This piece stays on a robot's wrist and holds an exchangeable gripper by one screw. From the wrist axis, and down from the flange, it meets four M3 screws on the x and y axes (56.6 mm circle), a 14 h9 key 5 mm high along y -14 from x -1 outward, an 8 m6 pin 6 mm long at x -19, and the gripper's 34.9 mm spigot, which fills depths 10.4 to 35.4 and has flats 13.4 mm out at 80° and 170° from x, and an eye 4.5 mm thick, 9.5 high, centred on y 2, reaching x 27.8. Through the eye, at x 23 and depth 23.7, a 5 x 20 mm shoulder screw runs along y, with 10 mm springs and washer, 5.3 mm high, giving 180 N, an O-ring of 1 mm cord under the washer that keeps them on the screw, and a 14 x 9 x 6 mm nut; the joint carries 112 N down, or 56 N down at x 70 or -70, which tilts it with 3.9 N m; 40 are needed yearly, without moulds.

Forty a year without a mould points to printing, and tough resin forms the collar, plate and lugs in one piece.

The rear half of the collar is solid with the 10 mm plate and carries the pull. A 2.5 mm slit and a 1.5 mm gap under the plate free the front half as a jaw, which presses the spigot's flats into a V. That sets the angle without play. Three flutes thin the jaw's 9 mm wall to 4.5 mm, so that it bends there and not only at its root.

The springs sit in a counterbore 8.6 mm deep, which leaves 4.1 mm of ear under the washer. 180 N on about 35 mm² is 5 MPa, and the springs follow the resin's creep. A pocket in the other ear keeps the nut from turning.

The lugs take headed M3 inserts whose heads stand 0.4 mm proud, so the flange seats on metal.

CAD program (CadQuery, mm):

```python
"""Coupling. The origin lies on the wrist axis, 140.9 mm below the robot's flange, and z points up to the flange.
The plate's top is at z = 140.5, as the inserts' heads stand 0.4 mm proud of it."""

import math
import cadquery as cq

PLAY, GLUE_PLAY, GLUE_ROOM, MOUTH = 0.3, 0.2, 0.5, 0.3
LEAD_IN = 0.8
TOP_Z, PLATE_H, GAP, COLLAR_BOTTOM = 140.5, 10, 1.5, 105.5
DRUM_D, DRUM_EDGE, COLLAR_BORE = 53, 1.2, 35
SLIT, GUSSET = 2.5, 4.5
GAP_TURN = 12  # the gap ends on a diameter that is turned so far from x
GAP_SLANT = -20  # from the jaw's root its end runs inward at this angle, which takes the pull off the outer edge
LUG_CIRCLE, LUG_REACH, LUG_W, LUG_R, LUG_BLEND = 56.6, 31.8, 7, 1.5, 0.8
KEY_Y, KEY_W, KEY_DEPTH = -14, 14, 5
HOST_PIN_X, HOST_PIN_D = -19, 8
HOST_PLAY, HOST_PIN_DEPTH = 0.2, 7  # a push fit on the robot's key, 14 h9, and pin, ISO 2338 8 m6
EAR_X, EAR_W, EAR_BLEND, EAR_EDGE = 30, 28, 2, 1.5
SCREW_HOLE = 5.5
SCREW_X, SCREW_SINK = 23, 8.6  # the counterbore takes the springs that a clamp of resin needs, and keeps a wall to the bore
VEE_TURN, VEE_APEX, VEE_RELIEF = 125, 19, 2.5  # a square V opposite the jaw: the way and distance of its corner, and the radius that clears this
REAR_RELIEF = 0.1  # the round between V and ear stands back: a tight spigot doesn't wedge there, and a tilted one still leans on it
FLUTE_R, FLUTE_TURN, FLUTE_STEP, FLUTES = 4.5, 230, 36, 3
EYE_D, EYE_W, EYE_Y = 9.5, 4.5, 2  # the spigot's eye stands mostly in the fixed ear, which leaves the jaw room to close
KEEPER_ROOM = 0.4
SCREW_D = 5
SCREW_L = 20
DISCS, DISC_H = 9, 0.48  # in series, and the height of each with the screw at its stop, before the jaw gives
WASHER_D = 10
WASHER_H = 1
KEEPER_CORD = 1
NUT_L = 14
NUT_W = 9
NUT_R = 2
INSERT_D = 4
INSERT_L = 8
INSERT_HEAD_D, INSERT_HEAD_H, INSERT_PROUD = 5, 0.6, 0.4
PLATE_Z = TOP_Z - PLATE_H
COLLAR_TOP = PLATE_Z - GAP
COLLAR_H = COLLAR_TOP - COLLAR_BOTTOM
BORE_H = PLATE_Z - COLLAR_BOTTOM
SCREW_Z = (COLLAR_BOTTOM + COLLAR_TOP) / 2
JAW_ROOT = (-DRUM_D / 2 * math.cos(math.radians(GAP_TURN)), -DRUM_D / 2 * math.sin(math.radians(GAP_TURN)), 0)
LUGS = [(x * LUG_CIRCLE / 2, y * LUG_CIRCLE / 2) for x, y in ((1, 0), (0, 1), (-1, 0), (0, -1))]
SCREW_SEAT = cq.Plane(origin=(SCREW_X, SCREW_SINK - EAR_W / 2, SCREW_Z), xDir=(0, 0, 1), normal=(0, -1, 0))
HEAD_SEAT = WASHER_H + DISCS * DISC_H  # height above the screw's seat, as is the next
NUT_SEAT = HEAD_SEAT - SCREW_L


def blind_hole(d, depth):
    """A hole down from z = 0 with a lead-in at its mouth, and the same bevel round its flat floor."""
    return (
        cq.Workplane("XZ")
        .polyline([(0, 0), (0, -depth), (d / 2 - MOUTH, -depth), (d / 2, MOUTH - depth), (d / 2, -MOUTH), (d / 2 + MOUTH, 0)])
        .close()
        .revolve(360, (0, 0), (0, 1))
    )


def at_bottom():
    """A workplane at the collar's lower end"""
    return cq.Workplane("XY", origin=(0, 0, COLLAR_BOTTOM))


def vee_core(d):
    """A cylinder with two flats at the rear, square to each other: the shape of spigot and bore"""
    middle = VEE_APEX / math.sqrt(2) - d / 2
    square = at_bottom().center(middle, middle).rect(d, d).extrude(BORE_H)
    return at_bottom().circle(d / 2).extrude(BORE_H).intersect(square.rotate((0, 0, 0), (0, 0, 1), VEE_TURN - 45))


# Collar with its two ears
coupling = (
    at_bottom()
    .circle(DRUM_D / 2)
    .extrude(COLLAR_H)
    .union(at_bottom().box(EAR_X, EAR_W, COLLAR_H, centered=(False, True, False)))
)
coupling = coupling.edges("|Z").edges("<X").fillet(EAR_BLEND)
coupling = coupling.edges("|Z").edges(">X").fillet(EAR_EDGE)
coupling = coupling.faces("<Z").edges().fillet(DRUM_EDGE)

# The gap frees the front half of the collar as a jaw, and ends in a full radius.
# The rear half is one with the plate and carries the gripper
coupling = coupling.union(cq.Workplane("XY", origin=(0, 0, COLLAR_TOP)).circle(DRUM_D / 2).extrude(GAP))
gap = cq.Workplane("YZ", origin=(-GAP, -DRUM_D / 2, COLLAR_TOP + GAP / 2)).slot2D(DRUM_D, GAP).extrude(DRUM_D)
for start, turn in (((0, 0, 0), GAP_TURN), (JAW_ROOT, GAP_SLANT)):
    coupling = coupling.cut(gap.rotate((0, 0, 0), (0, 0, 1), turn).translate(start))

# Bore with its lead-in: round in the jaw, and a V in the rear half
coupling = coupling.cut(vee_core(COLLAR_BORE))
coupling = coupling.faces("<Z").wires(cq.selectors.LengthNthSelector(0)).edges().chamfer(LEAD_IN)

# The round beside the V is relieved, the V's corner is cleared, and flutes spread the jaw's bending away from its root
coupling = (
    coupling
    .cut(vee_core(COLLAR_BORE + 2 * REAR_RELIEF).intersect(at_bottom().box(DRUM_D, DRUM_D, BORE_H, centered=False)))
    .cut(at_bottom().polarArray(COLLAR_BORE / 2, VEE_TURN, 360, 1).circle(VEE_RELIEF).extrude(BORE_H))
    .cut(at_bottom().polarArray(COLLAR_BORE / 2, FLUTE_TURN, FLUTE_STEP, FLUTES, fill=False).circle(FLUTE_R).extrude(BORE_H))
)

# Slit, and the way up it for the spigot's eye
coupling = coupling.cut(at_bottom().box(DRUM_D, SLIT, BORE_H, centered=(False, True, False)))
eye_way = (
    at_bottom()
    .center(0, EYE_Y)
    .box(
        SCREW_X + EYE_D / 2 + PLAY,
        EYE_W + 2 * PLAY,
        SCREW_Z + EYE_D / 2 + LEAD_IN - COLLAR_BOTTOM,
        centered=(False, True, False),
    )
    .edges("|Z")
    .fillet(2 * PLAY)
)
coupling = coupling.cut(eye_way)

# Plate with four lugs
lugs = (
    cq.Workplane("XY", origin=(0, 0, PLATE_Z))
    .rect(2 * LUG_REACH, LUG_W)
    .extrude(PLATE_H)
    .edges("|Z")
    .fillet(LUG_R)
)
plate = (
    cq.Workplane("XY", origin=(0, 0, PLATE_Z))
    .circle(DRUM_D / 2)
    .extrude(PLATE_H)
    .union(lugs)
    .union(lugs.rotate((0, 0, 0), (0, 0, 1), 90))
    .edges("|Z")
    .filter(lambda e: math.isclose(math.hypot(e.Center().x, e.Center().y), DRUM_D / 2, abs_tol=0.1))
    .fillet(LUG_BLEND)
)
coupling = coupling.union(plate)

# The lug at the jaw's root flows into the collar
gusset = (
    cq.Workplane("XZ", origin=(-DRUM_D / 2 - GUSSET + MOUTH, 0, PLATE_Z))
    .hLine(2 * GUSSET)
    .vLine(-GUSSET)
    .hLine(-GUSSET)
    .threePointArc((GUSSET / math.sqrt(2), GUSSET / math.sqrt(2) - GUSSET), (0, 0))
    .close()
    .extrude(LUG_W / 2, both=True)
)
coupling = coupling.union(gusset)

# The robot's face: a slot for its key and a hole for its pin, both with a lead-in, and a seat for an M3 insert in each lug
key_slot = cq.Workplane("XY", origin=(-DRUM_D / 2, KEY_Y, TOP_Z - KEY_DEPTH / 2)).box(DRUM_D, KEY_W + HOST_PLAY, KEY_DEPTH)
coupling = coupling.cut(key_slot)
coupling = coupling.edges("|X").edges(">Z").filter(lambda e: e.Length() > KEY_W).chamfer(MOUTH)
coupling = coupling.cut(blind_hole(HOST_PIN_D + HOST_PLAY, HOST_PIN_DEPTH).translate((HOST_PIN_X, 0, TOP_Z)))
coupling = (
    coupling.faces(">Z")
    .workplane(origin=(0, 0, TOP_Z))
    .pushPoints(LUGS)
    .cboreHole(INSERT_D + GLUE_PLAY, INSERT_HEAD_D + GLUE_PLAY, INSERT_HEAD_H - INSERT_PROUD, INSERT_L + GLUE_ROOM)
)

# Seat of the clamp screw's washer and springs, with room below for their keeper ring
coupling = (
    coupling
    .cut(cq.Workplane(SCREW_SEAT).circle((WASHER_D + PLAY) / 2).extrude(DRUM_D))
    .cut(cq.Workplane(SCREW_SEAT).circle((SCREW_D + KEEPER_ROOM) / 2 + KEEPER_CORD).extrude(-(KEEPER_CORD + KEEPER_ROOM)))
    .cut(cq.Workplane(SCREW_SEAT).circle(SCREW_HOLE / 2).extrude(-DRUM_D))
)

# Pocket that keeps the nut from turning
nut_pocket = (
    cq.Workplane(SCREW_SEAT)
    .workplane(offset=NUT_SEAT)
    .rect(NUT_L + PLAY, NUT_W + PLAY)
    .extrude(-DRUM_D)
    .edges("|Y")
    .fillet(NUT_R)
)
result = coupling.cut(nut_pocket)
```
